In a robot's can gripper, a servo turns a finger through two parallel cranks, each 15 mm long, and this part connects the cranks' pins so that the finger turns through the same angle as the servo. From the servo's axis as datum, the finger's axis is 22.7 mm to one side and 36.5 mm forward; the steel pins are 3.96 mm in diameter with a 2 mm shoulder between crank and head, and the mechanism swings through 93.5 degrees. Another link works in the same plane, and the middle of its 8 mm eye comes within 7.2 mm of the line between the pins at the tightest grip. A screw on the servo's crank, 7 mm from the servo's axis toward the pin, has a head 4.2 mm across and 1.8 mm high in that plane too, and its middle comes within 4.9 mm of the same line when the gripper is fully open. A stalled servo loads the part with up to 32 N, pulling or pushing, it runs dry indoors, and one is needed a year.

Equal angles need a parallelogram, so the holes are as far apart as the two axes: √(22.7² + 36.5²) = 43.0 mm.

The link is flat, 1.5 mm brass C260, laser-cut and tumbled. Brass runs dry on steel pins, and 1.5 mm leaves 0.5 mm of side play under the 2 mm shoulders. The holes are 4.2 mm, which gives 0.24 mm of play, so the link does not bind.

The bar is only 4 mm wide because of the other link and the crank's screw. The other link's eye takes 4 of the 7.2 mm and half the bar takes 2, which leaves 1.2 mm; a 6 mm bar would leave 0.2 mm. The screw's head takes 2.1 of the 4.9 mm and half the bar 2, which leaves 0.8 mm; a 6 mm bar would hit the head. The ends widen to 8 mm eyes around the holes. The smallest section is at an eye, (8 − 4.2) × 1.5 = 5.7 mm², so 32 N gives 5.6 MPa.

The model, in CadQuery:

```python
"""Drive link, flat on z = 0. The origin is the middle of one hole, not the servo's axis, and the other hole lies on +x.

The servo's axis, GRIP_SERVO, and the finger's, (-FINGER_X, FINGER_Y), are given in the robot's frame, where -y is forward.
"""

import cadquery as cq
from math import cos, hypot, radians, sin


def polar(radius, angle, about=(0, 0)):
    return about[0] + radius * cos(radians(angle)), about[1] + radius * sin(radians(angle))


BRASS_T = 1.5
PIN_HOLE = 4.2
GRIP_SERVO = (-66, -45.5)
FINGER_X = 43.3
FINGER_Y = -82
DRIVE_CRANK = 15
DRIVE_CRANK_ANGLE = 250
LINK_W, LINK_EYE = 4, 8
SERVO_PIN = polar(DRIVE_CRANK, DRIVE_CRANK_ANGLE, GRIP_SERVO)
DRIVE_PIN = polar(DRIVE_CRANK, DRIVE_CRANK_ANGLE, (-FINGER_X, FINGER_Y))
DRIVE_LINK_L = hypot(DRIVE_PIN[0] - SERVO_PIN[0], DRIVE_PIN[1] - SERVO_PIN[1])
length = DRIVE_LINK_L

bar = (
    cq.Workplane("XY")
    .box(length, LINK_W, BRASS_T, centered=(False, True, False))
    .pushPoints([(0, 0), (length, 0)])
    .circle(LINK_EYE / 2)
    .extrude(BRASS_T)
    .pushPoints([(0, 0), (length, 0)])
    .circle(PIN_HOLE / 2)
    .cutThruAll()
)

result = bar
```
